A control cabinet's electrics, 3.3 kg in all, are to be mounted and wired on a bench and then slid in as one unit through an opening 272 wide and 426 high, onto four M5 standoffs 12 mm long at ±124 across and ±172 up from the middle. From the same middle the unit carries two 35 mm rails, each with M4 screws at -69 and 121 across, one at 55 below and one at 100 above; a servo amplifier with M4 screws at -105 across, 42 below and 142 above; and a circuit board on M3 standoffs at -110 and -20 across, 172 and 132 below. It must earth what it carries, through a lead from the earth stud in the cabinet's wall, and 30 are needed a year.

The opening decides the width: 268 mm passes through 272 with 2 mm on each side. A height of 370 mm leaves 13 mm beyond the mounting holes.

The sheet is 2 mm galvanised steel. Its zinc conducts, so the amplifier's and rails' metal touches earth without any paint to scrape off, and the cut sheet needs no coating afterwards.

The earth lead has a place of its own, a 6.6 mm hole at 100 across and 150 below. If it shared the corner screw at 124 across and 172 below, whoever undoes that screw to free the plate would also take off its earth. An M6 x 20 screw is put through from behind on the bench and clamped with a toothed washer and nut, because its head is out of reach once the plate is in; that head is 4 mm high and stands well inside the 12 mm gap. The lead then goes on from the front, under a second toothed washer and nut that hold nothing else. The designer of the cabinet's wiring is asked to end the lead here, in an M6 ring lug, and not at the corner.

It is laser-cut flat. The six M4 and four M3 holes are then tapped straight into the sheet, which gives an M4 screw nearly three turns. That is enough for the heaviest load, about 1.3 kg on the two screws of one rail, and no nut has to be held behind the plate. Screw ends stand out by about 3 mm at most, well inside the 12 mm gap. The four corner holes are 5.5 mm clearance, so the wired unit drops onto its standoffs without forcing.

The model, in OpenSCAD:

```openscad
// Chassis plate.

$fn = 96;

// ISO 273
CLEAR_M5 = 5.5;
CLEAR_M6 = 6.6;
CABINET_T = 2;
CHASSIS = [268, 370];
CORNER_R = 4;
CHASSIS_SCREWS = [for (y = [-124, 124], z = [-172, 172]) [y, z]];
DIN_Y = 26;
DIN_Z = [-55, 100];
DIN_HOLES = 95;
AMPLIFIER = [45, 170, 140];
AMPLIFIER_AT = [-105, 50];
BOARD_HOLES = [for (x = [-45, 45], y = [-20, 20]) [x, y]];
BOARD_AT = [-65, -152];
EARTH_SCREW = [100, -150];  // M6, holds nothing but the earth lead
DIN_SCREWS = [for (z = DIN_Z, s = [-1, 1]) [DIN_Y + s * DIN_HOLES, z]];
AMPLIFIER_SCREWS = [for (s = [-1, 1]) AMPLIFIER_AT + [0, s * (AMPLIFIER[1] / 2 + 7)]];
BOARD_SCREWS = [for (p = BOARD_HOLES) BOARD_AT + p];

module rounded_rectangle(size, r) {
    offset(r = r)
        square([size[0] - 2 * r, size[1] - 2 * r], center = true);
}

module holes(points, d) {
    for (p = points)
        translate(p)
            circle(d = d);
}

module chassis() {
    linear_extrude(height = CABINET_T)
        difference() {
            rounded_rectangle(CHASSIS, CORNER_R);
            holes(CHASSIS_SCREWS, CLEAR_M5);
            holes(concat(DIN_SCREWS, AMPLIFIER_SCREWS), 4);
            holes(BOARD_SCREWS, 3);
            holes([EARTH_SCREW], CLEAR_M6);
        }
}

chassis();
```
